Turning this part raises and lowers the cutter of a robotic mower. It turns round a fixed guide tube, and the cutter's cup rests on it.

Datum: the guide's flange, heights upward on the tube's axis.
- Tube outside 62.4 mm at the foot, 61.2 at its top, 57 mm up. A 1.2 mm fillet rounds its foot.
- The cup has three lugs at 120°, rounded below to 4.4 mm, reaching to radius 35.5. Their centres must travel from 20.2 to 50.2 mm while this part turns 90°.
- The cup must stay free to rise over a bump.
- A gear, centred by its own bearing, is fixed on top at 56.7 mm, by three 2.9 mm screws at radius 36.5, midway between the lugs' middle positions.
- Three 7.4 mm standoffs, 2.8 mm high, stand on the flange at radius 48, in line with those screws; use them to mark both ends of travel. The 12 mm washers screwed onto them hold this part down by its edge.
- The cutter unit weighs 0.7 kg; a parcel drop multiplies that by 50.
- Greased, dry; 30,000 a year.

A quarter turn has to give the full 30 mm, so I use three steep ramps, one under each lug. They run 7° past each end of travel. At their radius they rise at about 30°, so the sleeve doesn't lock itself; whatever turns it must hold it.

The ramps are open upward. The lugs can lift off over a bump, and the part leaves a plain mould without slides. Acetal slides well against the cup's lugs. The bore clears the tube by 0.3 mm at the foot, where it is guided; the gear's bearing centres the top.

Between the ramps stand three 7.6 mm posts for the gear's screws, cored from below to keep them from sinking. A tab on the 88 mm flange meets a standoff 45° each way from the middle, which shows the assembler the end position.

In a parcel drop each lug presses with about 115 N on a line some 3 mm long. Dents there are to be tested.

The model, in FreeCAD:

```python
"""Ramp sleeve, drawn at the middle of its travel. z runs up the tube's axis; the guide's flange, from which the brief measures, is at z = 94."""

import math
import FreeCAD as App
import Part
from FreeCAD import Vector

WALL = 3  # thickness of the guide's flange, and of the floor under it
SKIN = 2.5  # thickness of the sleeve's flange and tab
LEAST_DRAFT = math.tan(math.radians(0.6))
SMALL_FILLET = 1.2
SMALL_PILOT = 2.3
KNOB_STEP = 50
KNOB_STEPS = 7
KNOB_TURN = KNOB_STEP * (KNOB_STEPS - 1) / 2  # degrees each way of the height knob, which turns the sleeve through a pinion and the gear
DECKHEAD_Z = 88
LIFT = 15
PINION_TEETH = 15
GEAR_TEETH = 50
RAMP_RISE = LIFT / (KNOB_TURN * PINION_TEETH / GEAR_TEETH)  # mm for each degree of the sleeve
CUP_TOP = 135
LUG_Z = 129.2
LUG_T = 4.4
LUG_END = 35.5
LUG_ANGLES = (90, 210, 330)
GUIDE_Z = DECKHEAD_Z + WALL
GUIDE_TOP = CUP_TOP + LIFT + 1
GUIDE_SCREW_R = 48
SLEEVE_Z = GUIDE_Z + WALL
SLEEVE_TOP = GUIDE_TOP - 0.3
SLEEVE_R = 31.5
SLEEVE_FLANGE_R = 44
POST_R = 36.5
POST_D = 7.6

ORIGIN = Vector(0, 0, 0)
UP = Vector(0, 0, 1)


def polar(r, angle, x=0, y=0):
    return x + r * math.cos(math.radians(angle)), y + r * math.sin(math.radians(angle))


def peg(x, y, z0, z1, d, draft):
    """A round boss or hole, d across at z0 and growing toward z1 by its draft."""
    height = abs(z1 - z0)
    return Part.makeCone(d / 2, d / 2 + height * draft, height, Vector(x, y, z0), Vector(0, 0, z1 - z0))


def pilot(x, y, mouth, floor, d):
    """A drafted hole for a screw, d across where its thread grips."""
    return peg(x, y, mouth, floor, d + 0.08, -LEAST_DRAFT)


def polygon(points):
    return Part.makePolygon(points + points[:1])


def turned(*profile, angle=360):
    """A solid of revolution about z through the points (r, z)."""
    return Part.Face(polygon([Vector(r, 0, z) for r, z in profile])).revolve(ORIGIN, UP, angle)


def ring_of(solid, count, start=0.0):
    return [solid.rotated(ORIGIN, UP, start + i * 360 / count) for i in range(count)]


def sector(r0, r1, a0, a1, z0, z1):
    """A piece of a ring, between two angles."""
    return turned((r0, z0), (r1, z0), (r1, z1), (r0, z1), angle=a1 - a0).rotated(ORIGIN, UP, a0)


STANDOFF_D = 7.4
POSTS = [polar(POST_R, a + 60) for a in LUG_ANGLES]
POST_CORE_Z = SLEEVE_TOP - 10


def is_foot_or_post_corner(edge):
    """The inside corners that start on top of the flange: round the wall and the posts, and up the posts."""
    if isinstance(edge.Curve, Part.Line):
        return False
    lowest = min(v.Z for v in edge.Vertexes)
    reach = max(math.hypot(v.X, v.Y) for v in edge.Vertexes)
    return abs(lowest - SLEEVE_Z - SKIN) < 0.01 and reach < SLEEVE_FLANGE_R - 0.5


def make_sleeve():
    """Three-start ramp sleeve, greased: a quarter turn lifts the cup by 30. Its tab meets a standoff of the guide at each end, which times the gears."""
    slope = math.degrees(RAMP_RISE) / (SLEEVE_R + 0.1)
    middle, top = LUG_Z - LUG_T / 2 * math.hypot(1, slope), SLEEVE_TOP + 10
    sections = []
    for a in range(-52, 53, 8):
        z = middle + a * RAMP_RISE
        section = polygon([Vector(30, 0, z), Vector(37, 0, z), Vector(37, a / 80, top), Vector(30, a / 80, top)])
        sections.append(section.rotated(ORIGIN, UP, a))
    tab = 60 - LIFT / RAMP_RISE - math.degrees(math.asin(STANDOFF_D / 2 / GUIDE_SCREW_R)) - 0.3

    sleeve = turned((SLEEVE_R + SMALL_FILLET, SLEEVE_Z), (SLEEVE_FLANGE_R, SLEEVE_Z), (SLEEVE_FLANGE_R, SLEEVE_Z + SKIN), (LUG_END - 0.2, SLEEVE_Z + SKIN), (LUG_END - 0.8, SLEEVE_TOP),
                    (SLEEVE_R + 0.6, SLEEVE_TOP), (SLEEVE_R, SLEEVE_Z + SMALL_FILLET))  # the chamfer clears the guide's fillet
    sleeve = sleeve.rotated(ORIGIN, UP, 34.5)  # puts the wall's seam inside a post
    sleeve = sleeve.cut(ring_of(Part.makeLoft(sections, True, False, False, 8), 3, LUG_ANGLES[0]))

    # each post is turned about its own axis until its seam is inside the wall
    posts = [peg(x, y, SLEEVE_TOP, SLEEVE_Z, POST_D, LEAST_DRAFT).rotated(Vector(x, y, 0), UP, a + 110)
             for a, (x, y) in zip(LUG_ANGLES, POSTS)]
    sleeve = sleeve.fuse(posts).removeSplitter()
    sleeve = sleeve.makeFillet(SMALL_FILLET, [e for e in sleeve.Edges if is_foot_or_post_corner(e)])  # round the wall's foot and up the posts

    sleeve = sleeve.fuse(sector(SLEEVE_FLANGE_R - 1, GUIDE_SCREW_R + 1, LUG_ANGLES[0] - tab, LUG_ANGLES[0] + tab, SLEEVE_Z, SLEEVE_Z + SKIN)).removeSplitter()
    for x, y in POSTS:
        sleeve = sleeve.cut(peg(x, y, POST_CORE_Z, SLEEVE_Z, 4, LEAST_DRAFT))
        sleeve = sleeve.cut(pilot(x, y, SLEEVE_TOP, POST_CORE_Z, SMALL_PILOT))
    return sleeve


result = make_sleeve()
Part.show(result)
```
